Sets of four rods guide a heavy magnet as it is raised and lowered under a crawler's base plate. Please design the rod.

It stands on an aluminium plate 10 thick, in a plain 18 through hole; that plate's upper face is zero. It slides in an acetal bush of 20.12 bore. The bush reaches from 4.5 to 26 at mid-setting, from 0.5 to 22 with the magnet raised, and from 8.5 to 30 with it lowered. Nothing obstructs the rod up to 31 above zero.

When the magnet rides over a stud on one edge, each rod takes 54 N·m at its foot. Sliding is slow and rare. The place is flooded with seawater and must drain. Yearly need: 800.

Bending at the foot sets the size. I turn the rod from 6061-T6, the plate's own kind of metal, so the pair doesn't corrode as a couple in seawater. A hard anodised skin runs against the acetal.

The foot is 18.04 mm, a press fit through the full 10 mm of the plate, and a shoulder sets its height. A 10 mm bore runs right through, so no blind pocket holds seawater. The foot's section modulus is then 518 mm³, and 54 N·m gives 104 MPa, well under the alloy's yield.

The running part is 19.96 mm in diameter and 28 mm long. With the magnet lowered, when the bush starts at 8.5 mm, about 18 mm still bears. A 1 mm chamfer leads the tip into the bush. Foot and running face are turned in one chucking, so that the four rods stand parallel.

The part in CadQuery (millimetres):

```python
"""Guide rod."""

import cadquery as cq

SLIP = 0.04
PRESS = 0.04
BRIDGE_T = 10
BRIDGE_SEAT = 18
ROD_D = 20
ROD_BORE = 10
ROD_L = 28


def make_guide_rod():
    """Pressed into the bridge up to its shoulder; its bore drains it"""
    foot, rod_d = BRIDGE_SEAT + PRESS, ROD_D - SLIP
    return (
        cq.Workplane("XY", origin=(0, 0, -BRIDGE_T))
        .circle(foot / 2)
        .extrude(BRIDGE_T)
        .faces("<Z")
        .edges()
        .chamfer(0.5)
        .faces(">Z")
        .workplane()
        .circle(rod_d / 2)
        .extrude(ROD_L)
        .faces(">Z")
        .edges()
        .chamfer(1)
        .faces(">Z")
        .workplane()
        .hole(ROD_BORE)
    )


result = make_guide_rod()
```
